- Job: the hinge on which one limb of a swimming toy swings under its chassis.
- Datum: the chassis's underside, z = 0, up positive.
- Chassis (ABS): a peg 5.4 mm across stands above, with a hole that narrows from 2.57 mm at the mouth to 2.48 at z = 4.7, stays so to z = 8, and has clear room to z = 9.4.
- Limb: 3.65 mm thick, from z = -0.15 to -3.8, hole 3.7 to 3.8 mm. It swings 54 degrees, 1.6 times a second, and must stay free.
- Another moving part passes 3 mm from the axis, below z = -4.1.
- 70 N sideways, 2 mm below the chassis. A limb levered at its tip pulls the pin down with about 165 N.
- Always wet, soapy, never oiled.
- 800,000 a year.

The pin must hold in plastic above and let plastic turn freely below. Stainless wire, cold headed, needs no care in soapy water and suits the quantity.

A 3.5 mm shoulder, 3.95 mm long, seats against the chassis. The limb is 3.65 mm thick, so it keeps 0.3 mm of end play however hard the pin is driven. The domed head, 5.2 mm across, carries the limb and clears the moving part by 0.4 mm.

The shank is 2.5 mm. A 70 N pull bends it to 70 × 2 / 1.53 = 91 MPa, well within the steel. It grips over 8 mm with a rolled knurl, 2.7 mm across its crests, so that it bites at the hole's wide mouth too: 165 N over 63 mm² asks 2.6 MPa of the plastic. I estimate that it holds about 370 N, which a pull test has to confirm. A short tapered tip starts it in the hole.

The part in build123d (millimetres):

```python
"""Pivot pin. The shank's rolled knurl, 2.7 across its crests, is drawn as a smooth 2.5."""

from build123d import *

CHASSIS_Z = 17.1
PIN_D = 3.5
PIN_HEAD = (5.2, 1.4)
PIVOT_SHANK = 2.5
PIVOT_GRIP = 8
LIMB_Z = 13.3


def rounded(corners):
    """A face through corners (x, y) or (x, y, radius)."""
    face = Face(Wire.make_polygon([c[:2] for c in corners]))
    for x, y, radius in (c for c in corners if len(c) == 3):
        face = face.fillet_2d(radius, [face.vertices().sort_by_distance((x, y, 0))[0]])
    return face if face.normal_at().Z > 0 else -face


def turned(corners, mode=Mode.ADD):
    """Revolves corners (r, z) or (r, z, radius) about z."""
    revolve(Plane.XZ * rounded(corners), Axis.Z, mode=mode)


def pin_profile(shoulder, shank):
    """A shoulder pin, from its domed head down its shank, a list of (diameter, z); z = 0 is the shoulder's end."""
    (head, t), under = PIN_HEAD, -shoulder
    dome = [(0, under - t), (0.2 * head, under - t), (0.38 * head, under - 0.75 * t), (head / 2, under - 0.35 * t)]
    return dome + [(head / 2, under), (PIN_D / 2, under), (PIN_D / 2, 0), (shank[0][0] / 2, 0), *((d / 2, z) for d, z in shank), (0, shank[-1][1])]


PIVOT_PIN = (CHASSIS_Z - LIMB_Z + 0.15, [(PIVOT_SHANK, PIVOT_GRIP), (PIVOT_SHANK - 0.5, PIVOT_GRIP + 0.4)])

with BuildPart() as pin:
    turned(pin_profile(*PIVOT_PIN))

result = pin.part
```
